The drain valve of an oil-filled transformer is bolted to a short pipe low on the tank. I need the flange that ends this pipe. The datum is the centre of its sealing face.

From behind comes the pipe, 76.1 outside with a 4 mm wall; it can be cut to suit. In front sits the valve, with a 130 mm square flange and four M12 threads on a 125 circle, on the diagonals. Round its 50 mm bore the valve has a lip, 72 across and 4 high, which must land on metal. The gasket lies round that lip and reaches 104. The bolts go in from the pipe's side.

Oil presses with 50 kPa, and valve and blank, about 9 kg, hang in front. The oil can reach 95 °C, and rain gets everywhere. One per transformer makes 200 a year.

The valve's lip decides this flange. It stops the bolts from crushing the gasket, but only if it finds metal to land on. I therefore bore the flange 50, like the valve, and let the pipe butt against its back. That leaves a ring 11 mm wide under the lip. A flange bored to slip over the 76.1 pipe would let the 72 mm lip drop into the hole.

The outline is 130 square to match the valve, with corners of radius 18. Four 14 mm holes on the 125 circle give the M12 bolts 1 mm all round. They start 3.5 mm outside the gasket, so the bolts stay dry. Behind the flange, a bolt head's corners clear the pipe by 14 mm, enough for the weld and a spanner.

It is 12 mm S235 plate, which welds to the pipe. The laser cuts outline, bore and holes in one go, so 200 a year need no tooling. The oil's thrust is small: 0.05 × π/4 × 104² = 425 N.

The model, in build123d:

```python
"""Drain flange."""

from functools import cache
from math import cos, radians, sin
from build123d import *

CLEAR = {5: 5.5, 6: 6.6, 8: 9, 10: 11, 12: 14, 16: 18, 20: 22, 24: 26}
DN50_SIDE, DN50_T, DN50_CIRCLE, DN50_BORE = 130, 12, 125, 50  # DN50 square flange, four holes on 125


def polar(r, angle):
    return r * cos(radians(angle)), r * sin(radians(angle))


def circle_of(d, count, start=None):
    """A bolt circle, astride the axes unless its start is given."""
    return [polar(d / 2, (180 / count if start is None else start) + 360 * k / count) for k in range(count)]


def sized(points, d):
    return [(x, y, d) for x, y in points]


def flat(outline, t, holes=()):
    """An outline with holes (x, y, d), t thick from z = 0."""
    with BuildPart() as part:
        with BuildSketch():
            add(outline)
            for size in sorted({d for _, _, d in holes}):
                with Locations(*[(x, y) for x, y, d in holes if d == size]):
                    Circle(size / 2, mode=Mode.SUBTRACT)
        extrude(amount=t, dir=(0, 0, 1))
    return part.part


def plate(length, width, t, holes=(), corner=0):
    with BuildSketch() as outline:
        Rectangle(length, width)
        if corner:
            fillet(outline.vertices(), corner)
    return flat(outline.sketch, t, holes)


@cache
def square_flange(side, t, circle, bolt, bore):
    return plate(side, side, t, [(0, 0, bore), *sized(circle_of(circle, 4), bolt)], corner=18)


result = square_flange(DN50_SIDE, DN50_T, DN50_CIRCLE, CLEAR[12], DN50_BORE)
```
